A wall-standing ski trainer has a hollow column, open along one side so that cords can be threaded inside; this part closes it and comes off for service. Heights are from the floor, and widths from the column's centreline. The opening is 140 mm wide between flat lips that reach 86 mm each side. The lips carry M5 threads at ±77.5 mm, at heights of 65, 380, 695 and 1,010 mm. The column starts at 6.5 mm, and a frame arm crosses the side from 1,040 mm up. A handle hook mounts on the outside with two M5 screws, 46.5 and 58.5 mm forward of the centreline at 985 mm; the parked handle pulls it upward with up to 25 N, 34 mm out. Dry indoor use, 15,000 a year.

The part is a flat cover with one light load, 25 N × 34 mm = 0.85 N m at the hook, so 1.5 mm aluminium 5052-H32 is enough and weighs about 0.7 kg. It is blanked and pierced in one plane, then powder coated.

At 174 mm wide it covers the full 16 mm flat of each lip and stands 1 mm past it, over the start of the column's bend. It runs from 8 to 1,036 mm, which leaves 4 mm under the arm. Eight 5.5 mm holes give the M5 screws 0.25 mm of play all round, to take up error over the long pitch. Screwed down at eight places, the panel also stiffens the open column against twist.

Nobody can reach behind the panel once it is closed, so the hook's screws need captive threads: two 6.4 mm holes take M5 clinch nuts. The corners are rounded to 4 mm for hands and paint.

The model, in FreeCAD:

```python
"""Panel."""

import FreeCAD as App
import Part
from FreeCAD import Vector

COL_D = 180
REAR = -38
MIDDLE = REAR - COL_D / 2
PANEL_T, PANEL_Z = 1.5, (8, 1036)
RETURN_PITCH = 35
HOOK_Z = 1007
HOOK_Y, HOOK_SCREWS = MIDDLE - 1.5 * RETURN_PITCH, 12  # the hook's middle, 52.5 mm forward (-y) of the column's centreline, and the distance between its two screws
SIDES = (1, -1)

# Where the fasteners bear, as (y, z) on the panel
PANEL_SEATS = [(s * (COL_D / 2 - 12.5), 65 + 315 * k) for s in SIDES for k in range(4)]
HOOK_SEATS = [(HOOK_Y - MIDDLE + s * HOOK_SCREWS / 2, HOOK_Z - 22) for s in SIDES]
NUT_M5 = 6.4

width = COL_D - 6
panel = Part.makeBox(PANEL_T, width, PANEL_Z[1] - PANEL_Z[0], Vector(0, -width / 2, PANEL_Z[0]))
corners = [e for e in panel.Edges if abs(e.tangentAt(e.FirstParameter).x) > 0.9]
panel = panel.makeFillet(4, corners)

holes = [
    Part.makeCylinder(d / 2, PANEL_T + 2, Vector(-1, y, z), Vector(1, 0, 0))
    for seats, d in ((PANEL_SEATS, 5.5), (HOOK_SEATS, NUT_M5))
    for y, z in seats
]

result = panel.cut(holes)
Part.show(result)
```
